Low on the right flank of a warehouse robot, behind the drive wheel, a panel must close the gap between floor plate and upper deck.

Measured from the machine's centre on the floor (x outward, y rearward, z up):

- The floor plate's edge is at x = 454, z = 25 to 35, from y = 262 to 538. From y = 520 rearward a shelf meets the panel at z = 104 to 114. The deck, 3 thick and 50 wide, meets it from y = 306 rearward, and the deck's top is at z = 184.
- The rear skirt meets it at y = 655.
- Inside it a twin-wheel caster swivels about x = 382, y = 612. Its wheels swing out to x = 451, at z = 40.
- A plastic side cover ends ahead of it, along a line from y = 250, z = 25 to y = 300, z = 187, and runs on above it at z = 187 as far as y = 620. They must not touch.
- A light strip 3 thick is stuck on at y = 485 to 630, z = 30 to 46. Its lead enters at y = 494, z = 40.
- Nothing may stand beyond x = 460.
- It takes knocks from boots and trolleys.
- Yearly need: 500.

Between the floor plate's edge at 454 and the limit at 460 there are 6 mm, and the light takes 3 of them. That leaves 3 for the panel, which is also a sensible thickness to weld to a 10 mm plate and to stand up to boots.

It is a flat blank of S235, cut by laser, with its edges brushed before welding. The floor plate holds it as far back as y = 538, and the shelf from y = 520. The deck, welded along its top, stiffens it like a flange, so it needs no bends of its own.

Behind the floor plate, the lower edge hangs 79 below the shelf over a length of 117, and 3 from the caster's wheels. A kick of 500 N spread over that length bends it in by 1.5, at 225 N/mm², just under the 235 at which S235 yields. A harder knock can leave a dent there, and the caster must then be turned by hand to see that it still runs free.

A trolley does knock harder: 50 kg at 0.5 m/s bring 6 J, and the edge yields after 0.4. So behind the floor plate the panel as drawn does not take knocks from trolleys. Its rear end must also be welded to the rear skirt, from z = 25 up to the shelf. The two sheets then stiffen each other at the corner, and the lower edge is held at both ends, by the floor plate and by the rear skirt. A loaded trolley run against it must still show that the edge between them stays clear of the wheels.

The lower edge is level with the floor plate's underside at z = 25, and the top ends flush with the deck at 184, 3 under the side cover. The front edge slopes from y = 262 at the floor plate to y = 306 at the top, so it follows the side cover and leaves a gap all the way. A 7 mm hole behind the light strip takes its lead.

The part in build123d (millimetres):

```python
"""Side skirt.

y and z are measured as on the robot; x = 0 is the middle of the sheet, which stands 455.5 from the robot's centre.
"""

import math
from build123d import *

HALF, SPIN_R, CLEARANCE = 460, 800, 25  # the robot's front and rear are arcs of the circle in which it spins
BASE_T = 10
SKIRT_T = 3
FLOOR = CLEARANCE + BASE_T  # top of the base plate
BASE_HALF, BASE_R = HALF - 6, SPIN_R - 6
SKIRT_TOP, SKIRT_Y = 184, (262, 306)
FLANK_AT = (474, 84)
FLANK_H = 80
FLANK_WINDOW = (50, 66)
FLANK_EARS = [(-38, 12), (38, 12)]
FLANK_SLOT = (303, 635)
SIDE_LIGHT_LEAD = (494, 40)
X, Y, Z = Vector(1, 0, 0), Vector(0, 1, 0), Vector(0, 0, 1)
CUT = Mode.SUBTRACT
VIA = "via"


def about(middle, width):
    return middle - width / 2, middle + width / 2


def rectangle(us, vs, r=0):
    return [(us[0], vs[0], r), (us[1], vs[0], r), (us[1], vs[1], r), (us[0], vs[1], r)]


def chord(radius, u):
    return math.sqrt(radius**2 - u**2)


def figure(points):
    """A closed sketch. A corner is (u, v) or (u, v, radius); (VIA, u, v) between two corners makes that side an arc."""
    path, beside_arcs = [], []
    for before, p, after in zip(points[-1:] + points, points, points[1:] + points[:1]):
        if p[0] == VIA:
            path.append((Vector(p[1:]), True))
        elif len(p) == 2 or not p[2] or VIA in (before[0], after[0]):
            path.append((Vector(p[:2]), False))
            beside_arcs += [p] if len(p) == 3 and p[2] else []
        else:
            at, r = Vector(p[:2]), p[2]
            u, v = ((Vector(q[:2]) - at).normalized() for q in (before, after))
            half = math.radians(u.get_angle(v)) / 2
            path += [(at + u * r / math.tan(half), False), (at + (u + v).normalized() * (r / math.sin(half) - r), True), (at + v * r / math.tan(half), False)]
    with BuildSketch() as sketch:
        with BuildLine():
            for (a, a_via), (b, b_via), (c, _) in zip(path, path[1:] + path[:1], path[2:] + path[:2]):
                if b_via:
                    ThreePointArc(a, b, c)
                elif not a_via and (b - a).length > 1e-6:
                    Line(a, b)
        make_face()
        for u, v, r in beside_arcs:
            fillet(sketch.vertices().sort_by_distance((u, v, 0))[0], r)
    return sketch.face()


def across(axis, at):
    """The sketch plane square to an axis; its u and v are the other two of x, y, z."""
    return {"X": Plane.YZ.offset(at), "Y": Plane.XZ.offset(-at), "Z": Plane.XY.offset(at)}[axis]


def prism(axis, span, faces, mode=Mode.ADD):
    lo, hi = sorted(span)
    extrude([across(axis, lo) * face for face in faces], hi - lo, dir={"X": X, "Y": Y, "Z": Z}[axis], mode=mode)


def slab(axis, span, *outlines, mode=Mode.ADD):
    prism(axis, span, [figure(points) for points in outlines], mode)


def rod(axis, span, d, spots=((0, 0),), mode=Mode.ADD):
    prism(axis, span, [Face(Wire.make_circle(d / 2, Plane((*spot, 0)))) for spot in spots], mode)


def bore(axis, span, d, spots=((0, 0),)):
    rod(axis, span, d, spots, CUT)


slotted = False

with BuildPart() as p:
    end = chord(BASE_R + SKIRT_T, BASE_HALF)
    slab("X", about(0, SKIRT_T), [(SKIRT_Y[0], CLEARANCE), (end, CLEARANCE), (end, SKIRT_TOP), (SKIRT_Y[1], SKIRT_TOP), (SKIRT_Y[0], FLOOR)])
    bore("X", about(0, SKIRT_T), 7, [SIDE_LIGHT_LEAD])
    if slotted:
        y, z = FLANK_AT
        slab("X", about(0, SKIRT_T), rectangle(about(y, 2 * FLANK_EARS[1][0] + 20), (z - 4, z + FLANK_H + 4), 5), mode=CUT)
        slab("X", about(0, SKIRT_T), rectangle(FLANK_SLOT, (z + FLANK_WINDOW[0] - 1, z + FLANK_WINDOW[1] + 1), 4), mode=CUT)

result = p.part
```
